A stack of contact decks in a 690 V switch is open at the back. This piece closes it, ahead of a moulded rear cover. Sizes are from the shaft's axis, Y up.

- Deck outline: radius 34.5, with a 90° notch at each side, its point at X ±19, root rounded to 7 mm. A screwdriver passes there.
- The last cam's hub, 14 mm across, enters 2.35 mm from the front and turns in this piece. A fixed ring of the same size enters as far from the rear.
- Entering 1.35 mm from the front: four contact ears, 10.5 x 2, from X ±6 at Y ±17.3; cover tongues 1.4 thick, sloping 35° from (±14.5, ±20.4) out to radius 30.
- Follower pegs, 2.3 wide, slide 1.2 mm deep between Y ±9.5 and ±22.7.
- Spigots 3.4 across, 2 long, from both sides at (±12.5, 11).
- Sleeved bolts, 4.9 across, at X ±18, clamp with about 375 N each.
- 60,000 a year.

Phenolic suits a plate that is clamped hard, touches current-carrying contacts and has to keep its shape. It is moulded flat and parted at its front face.

The thickness is 5 mm. Hub and ring each take 2.35 mm of it, which leaves 0.3 mm between them. The bore is 14.3 mm, so the hub has at least 0.15 mm of play a side.

Slots for ears, pegs and tongues are 1.5 mm deep, a little more than what enters them, and leave 3.5 mm of solid plate behind the live parts. They have 0.1 mm of play a side at ears and pegs, so contacts don't rock and followers still slide.

The spigot holes go right through at 3.7 mm: the two spigots meet from either side with 1 mm between them, and one plain core pin makes each hole. The bolt sleeves pass through 5.2 mm holes.

CAD program (OpenSCAD, mm):

```openscad
// End plate.

$fn = 96;

RADIUS = 34.5;
FLOOR = 5;
WAIST = 19;  // apex of the square notch
WAIST_R = 7;  // its root radius
BLEND_R = 7;  // its blends
DRAFT = 0.8;
PLAY = 0.15;  // a side, between mouldings
TIE_SPACING = 36;
SLEEVE_HOLE = 5.2;
SPIGOT_AT = [12.5, 11];
SPIGOT_D = 3.4;
// contacts, followers and covers are keyed into slots this deep in the front face; 3.5 mm of solid plate stays behind them
KEY = 1.5;
KEY_PLAY = 0.1;
HUB_R = 7;
NOTCH_R = 8.7;
PEG = 2.3;
CONTACT = 2;
CONTACT_Y = 18.3;
CONTACT_IN = 6;
EAR_L = 10.5;  // the ears of a fixed contact take the wire's pull
RIVET_H = 1.2;
GAP = 2;
COVER_APEX = 10;
COVER_SLOPE = 35;
COVER_SIDE = 1.8;
CHAMBER_W = 28.6;
TONGUE_R = 30;
BRIDGE_Y = CONTACT_Y + 2 * RIVET_H + GAP;
TIES = [[TIE_SPACING / 2, 0], [-TIE_SPACING / 2, 0]];
SPIGOTS = [for (side = [1, -1]) [side * SPIGOT_AT[0], SPIGOT_AT[1]]];

eps = 0.01;
ARC_STEP = 2;  // degrees a facet, at most

// Core pins, d across at the front face and widening from there.
module pins(d, places, height) {
    slope = tan(DRAFT);
    for (p = places)
        translate([p[0], p[1], -eps])
            cylinder(
                r1 = d / 2 - eps * slope,
                r2 = d / 2 + (height + eps) * slope,
                h = height + 2 * eps
            );
}

function arc(centre, r, from, to) =
    let (n = ceil(abs(to - from) / ARC_STEP))
    [for (i = [0:n])
        let (a = from + (to - from) * i / n)
        centre + r * [cos(a), sin(a)]];

// Outline of the decks, the end plate and the rear cover, drawn in by inset.
function waisted(inset = 0) =
    let (
        reach = RADIUS - BLEND_R,
        a = 45 - asin((WAIST / sqrt(2) - BLEND_R) / reach),
        blend = reach * [cos(a), sin(a)],
        root = [-WAIST - WAIST_R * sqrt(2), 0],
        half = concat(
            arc(blend, BLEND_R - inset, -45, a),
            arc([0, 0], RADIUS - inset, a + ARC_STEP, 180 - a - ARC_STEP),
            arc([-blend[0], blend[1]], BLEND_R - inset, 180 - a, 225),
            arc(root, WAIST_R + inset, 45, -45)
        )
    )
    concat(half, [for (p = half) -p]);

// A waisted plate, narrowing upwards by the draft.
module waisted_plate(height) {
    bottom = waisted();
    top = waisted(height * tan(DRAFT));
    n = len(bottom);
    polyhedron(
        points = concat(
            [for (p = bottom) [p[0], p[1], 0]],
            [for (p = top) [p[0], p[1], height]]
        ),
        faces = concat(
            [[for (i = [0:n - 1]) i]],
            [[for (i = [0:n - 1]) 2 * n - 1 - i]],
            [for (i = [0:n - 1]) [i, n + i, n + (i + 1) % n]],
            [for (i = [0:n - 1]) [i, n + (i + 1) % n, (i + 1) % n]]
        ),
        convexity = 6
    );
}

// Slots in the front face, for the contacts' ears and the followers' pegs.
module keyways() {
    length = BRIDGE_Y + 2 * PLAY - NOTCH_R;
    middle = NOTCH_R + length / 2;
    translate([0, 0, -eps])
        linear_extrude(height = KEY + eps) {
            for (x = [-1, 1], y = [-1, 1])
                translate([x * (CONTACT_IN + EAR_L / 2), y * (CONTACT_Y - CONTACT / 2)])
                    square([EAR_L + 2 * KEY_PLAY, CONTACT + 2 * KEY_PLAY], center = true);
            for (y = [middle, -middle])
                translate([0, y])
                    square([PEG + 2 * KEY_PLAY, length], center = true);
        }
}

// Slots for the covers' tongues, along the covers' sloping sides.
module tongue_slots() {
    inner = CHAMBER_W / 2;
    outer = RADIUS;
    slope = tan(COVER_SLOPE);
    side = COVER_SIDE / cos(COVER_SLOPE);
    translate([0, 0, -eps])
        linear_extrude(height = KEY + eps)
            for (x = [-1, 1], y = [-1, 1])
                scale([x, y])
                    intersection() {
                        polygon([
                            [inner, COVER_APEX + inner * slope],
                            [outer, COVER_APEX + outer * slope],
                            [outer, COVER_APEX + outer * slope + side],
                            [inner, COVER_APEX + inner * slope + side]
                        ]);
                        circle(r = TONGUE_R + PLAY, $fn = 180);
                    }
}

// The wall behind the last row of terminals, with the last cam's bearing.
module make_floor() {
    difference() {
        waisted_plate(FLOOR);
        pins(2 * (HUB_R + PLAY), [[0, 0]], FLOOR);
        pins(SLEEVE_HOLE, TIES, FLOOR);
    }
}

difference() {
    make_floor();
    pins(SPIGOT_D + 2 * PLAY, SPIGOTS, FLOOR);
    keyways();
    tongue_slots();
}
```
